- Seals a lid to a centrifuge bucket, so that no aerosol escapes during a run.
- Datum: roof of the lid's channel, z = 0.
- Channel: 2.6 mm wide, 2.8 mm deep. Its centre line is a rectangle, 137.2 × 92.6 mm, with 7 mm corners. In the middle of each long side, between x = −17.5 and 17.5, it steps in by 2 mm; slanted runs lead back out by x = ±22, and their bends have 3.5 mm radii.
- Bucket: flat anodised land at z = −2.9 with the lid latched. At the steps the land is only 2.6 mm wide, from 0.7 mm inside to 1.9 mm outside the centre line.
- The lid comes down square, is latched by hand and is often laid upside down; the seal must stay in it, yet come out for cleaning.
- Ethanol, and repeated autoclaving at 121 °C, unlatched.
- Quantity: 3,000 a year.

Hand closing calls for a soft seal, and the autoclave for silicone. It is compression moulded as one closed loop, because a joint would be a leak path. The mould parts at the barbs, so no flash lies on the sealing lip.

The back is 2.4 mm wide and 1.5 mm high, and slips into the channel. A barb on each side widens it to 3 mm, 0.2 mm of grip a side, so it holds without glue and pulls out for washing.

Free height is 3.7 mm against 2.9 mm when latched: 0.8 mm, or 22%. A solid strip squeezed that far would be stiff, so the lower part is a lip, 1.1 mm at its root and thinner at the tip. It leans outward and so folds away from the plates' opening. That is also where the narrow land has the most width.

The model, in CadQuery:

```python
"""Gasket, placed as on the bucket: the roof of the lid's channel is at z = 11.4."""

import cadquery as cq

DECK_Z = 8.5
TRACK_X, TRACK_Y, TRACK_R, JOG_Y, JOG_FROM, JOG_TO = 68.6, 46.3, 7, 44.3, 17.5, 22
GASKET_H, BACK_W, BACK_H = 3.7, 2.4, 1.5  # 50 Shore A, drawn free: the shut lid presses it down by 0.8 mm
LIP_ROOT, LIP_TIP, LIP_OUT = 1.1, 0.3, 0.1  # the lip leans outward, so that it always folds away from the plates' opening
BARB_W, BARB_DOWN = 3, 0.6  # a barb on each side grips the channel
CHANNEL_H = 2.8
LID_Z = DECK_Z + 0.1


def all_round(quarter):
    """The points of a quarter (x, y > 0, anticlockwise) and of its three mirror images."""
    half = quarter + [(-x, y) for x, y in reversed(quarter)]
    return half + [(-x, -y) for x, y in half]


def track():
    """The gasket's line. It steps in at the middle of each long side, as the lid's channel does."""
    points = all_round([(TRACK_X, TRACK_Y), (JOG_TO, TRACK_Y), (JOG_FROM, JOG_Y)])
    jogs = cq.selectors.BoxSelector((-JOG_TO - 1, -TRACK_Y - 1, -1), (JOG_TO + 1, TRACK_Y + 1, 1))
    plan = (
        cq.Sketch()
        .polygon(points + points[:1])
        .vertices("<X or >X")
        .fillet(TRACK_R)
        .reset()
        .vertices(jogs)
        .fillet(TRACK_R / 2)
        .reset()
    )
    return plan.wires().val()


side = [(BACK_W / 2, -BACK_H), (BARB_W / 2, -BARB_DOWN), (BACK_W / 2, 0)]
lip = [(LIP_OUT, -GASKET_H), (LIP_OUT + LIP_TIP, LIP_TIP - GASKET_H), (LIP_ROOT - BACK_W / 2, -BACK_H)]
gasket = (
    cq.Workplane("XZ", origin=(TRACK_X, 0, LID_Z + CHANNEL_H))
    .polyline(side + [(-x, z) for x, z in reversed(side)] + lip)
    .close()
    .sweep(track(), transition="transformed")
)

result = gasket
```
